Two radio receivers on a quadcopter need a stand above the deck, one at each side: a 46 x 25 mm, 16 g unit on the left and a 22 x 20 mm, 3 g unit on the right. The deck has M3 holes 65 mm either side of the centre line; a domed canopy on a 105 mm ring, centred 40.5 mm behind the line through those holes, reaches 12 mm ahead of that line and must be able to lift 7.5 mm and draw backwards, and the camera swings to within 45 mm in front. Crews will lift the whole 30.4 N craft by this part, and we make 200 a year.

The part must arch over the canopy's front edge and offer two flat faces for the receivers. A strip bent into a hat section does both, with four bends and no tooling of its own. I use 5052-H32 aluminium, which takes a 3 mm inside radius in 2.5 mm sheet.

Lifting decides the thickness. Half of 30.4 N at 65 mm from the middle is about 1,000 N mm. A strip 19 x 2.5 mm has a section modulus of 19.8 mm³, so the stress is about 50 MPa, roughly a quarter of yield.

The underside of the top is 60 mm above the deck, which makes the legs long enough for the 46 mm receiver. The legs lean in by 12° and stand about 53 mm out at the foot, so the canopy's ring keeps about 6 mm each side as it lifts. The feet end 71 mm out, 6 mm past their 3.2 mm screw holes.

CAD program (CadQuery, mm):

```python
"""Bridge. A hat section; the sizes are those of the middle of the strip."""

import math
import cadquery as cq

CLEAR_M3 = 3.2
BRIDGE_W = 19
BRIDGE_T = 2.5
BRIDGE_R = 3
BRIDGE_H, BRIDGE_TOP, BRIDGE_LEAN, BRIDGE_END, BRIDGE_BOLT = 60, 40, 12, 71, 65


def both(*points):
    """Each point, then its mirror image across the craft's centre line."""
    return [(side * x, y) for x, y in points for side in (1, -1)]


BRIDGE_FOOT = BRIDGE_TOP + BRIDGE_H * math.tan(math.radians(BRIDGE_LEAN))

# Sideways shift of the corners from the middle of the strip to its faces
miter = BRIDGE_T / 2 * math.tan(math.radians(90 - BRIDGE_LEAN) / 2)
upper = [(BRIDGE_END, BRIDGE_T), (BRIDGE_FOOT + miter, BRIDGE_T), (BRIDGE_TOP + miter, BRIDGE_H + BRIDGE_T)]
lower = [(BRIDGE_END, 0), (BRIDGE_FOOT - miter, 0), (BRIDGE_TOP - miter, BRIDGE_H)]
outline = (
    upper
    + [(-x, z) for x, z in reversed(upper)]
    + [(-x, z) for x, z in lower]
    + list(reversed(lower))
)

bridge = cq.Workplane("XZ").polyline(outline).close().extrude(BRIDGE_W / 2, both=True)

# Inside of the bends
bridge = (
    bridge.edges("|Y")
    .filter(
        lambda e: abs(e.Center().x) < BRIDGE_END - 1
        and BRIDGE_T / 2 < e.Center().z < BRIDGE_H + BRIDGE_T / 2
    )
    .fillet(BRIDGE_R)
)

# Outside of the bends
bridge = (
    bridge.edges("|Y")
    .filter(
        lambda e: abs(e.Center().x) < BRIDGE_END - 1
        and not BRIDGE_T / 2 < e.Center().z < BRIDGE_H + BRIDGE_T / 2
    )
    .fillet(BRIDGE_R + BRIDGE_T)
)

bolts = (
    cq.Workplane("XY")
    .pushPoints(both((BRIDGE_BOLT, 0)))
    .circle(CLEAR_M3 / 2)
    .extrude(2 * BRIDGE_T, both=True)
)

result = bridge.cut(bolts)
```
